Connect the end terminal of a cell row to the upper tag of the module's fuse. Zero is the terminal's screw axis, at the top of its bar.

The fuse stands upright beside the row. Its tag is 14 wide, and its near face is 19.75 away, with the M5 hole 25.8 below zero. The fuse's body begins 11 below that hole. Both joints use M5 screws with washers 11 across; at the fuse the head is on the terminal's side. A plastic post under the terminal reaches 8 out from the axis, and its top is 2.6 below zero.

The current is 50 A for hours, 55 A for 15 minutes, and 4.5 kA for 1 ms in a fault. The case is closed, without moving air. Each product has two, so 40,000 are needed a year.

In a closed case the lead should hardly warm itself. Copper 14 x 2 matches the tag's width and has 28 mm2, so 55 A is 2.0 A/mm2; over about 50 mm of length that makes 0.1 W. The fault is too short to warm it by even 1 K.

It is a plain strip, blanked and bent in a press, then tinned so that the bolted faces stay sound. From the terminal it runs level over the plastic post, slopes down at about 61 degrees, then turns upright against the tag. The upright land starts about 4 above the washer, so the screw clamps flat metal. It ends 7 below the hole, 4 short of the fuse's body.

Both holes are 5.5, which gives the M5 screws 0.25 a side for the places of row and fuse.

The model, in CadQuery:

```python
"""Fuse lead. From the front row's terminal at the origin down to the head of the module's fuse."""

import math
import cadquery as cq

CLEAR = {3: 3.4, 4: 4.5, 5: 5.5, 6: 6.6}
SHEET = 1.2
FLOOR_Z = 1
FLOOR_TOP = FLOOR_Z + SHEET
CELL_T = 26.5
CELL_H = 127
POLE_H = 2.6
CELLS = 16
PAD_T = 1.5
FILM_T = 0.5
CELL_PITCH = CELL_T + PAD_T
ROW_L = CELLS * CELL_PITCH - PAD_T + 2 * FILM_T
ROW_X = -23.5
TRAY_H = 6
CELL_Z = FLOOR_TOP + TRAY_H
END_T = 12
END_X = (ROW_L + END_T) / 2
BAR_W, BAR_T = 14, 2  # copper, 28 mm2
TERMINAL_Z = CELL_Z + CELL_H + POLE_H + BAR_T
MODULE_FUSE_CENTRES = 60
FUSE_WEB_X = 225
FUSE_Z = 84
FUSE_HEAD = FUSE_Z + MODULE_FUSE_CENTRES / 2

x, z, half, mid = FUSE_WEB_X - ROW_X - END_X, FUSE_HEAD - TERMINAL_Z, BAR_W / 2, BAR_T / 2

# The middle line runs level, slopes down, then drops; each bend is mitred before it is rounded.
slope = math.atan2(mid - (z + 10), x / 2)
upper = mid * math.tan(slope / 2)
lower = mid * math.tan((math.pi / 2 - slope) / 2)
outer = [(x / 2 + upper, BAR_T), (x + mid, z + 10 + lower)]
inner = [(x - mid, z + 10 - lower), (x / 2 - upper, 0)]

lead = (
    cq.Workplane("XZ")
    .polyline([(-half, BAR_T), *outer, (x + mid, z - half), (x - mid, z - half), *inner, (-half, 0)])
    .close()
    .extrude(half, both=True)
)
for corners, r in ((inner, BAR_T), (outer, 2 * BAR_T)):
    for u, v in corners:
        lead = lead.edges(cq.selectors.NearestToPointSelector((u, 0, v))).fillet(r)

terminal_hole = cq.Workplane("XY").circle(CLEAR[5] / 2).extrude(BAR_T)
fuse_hole = cq.Workplane("YZ", origin=(x, 0, z)).circle(CLEAR[5] / 2).extrude(BAR_T, both=True)

result = lead.cut(terminal_hole).cut(fuse_hole)
```
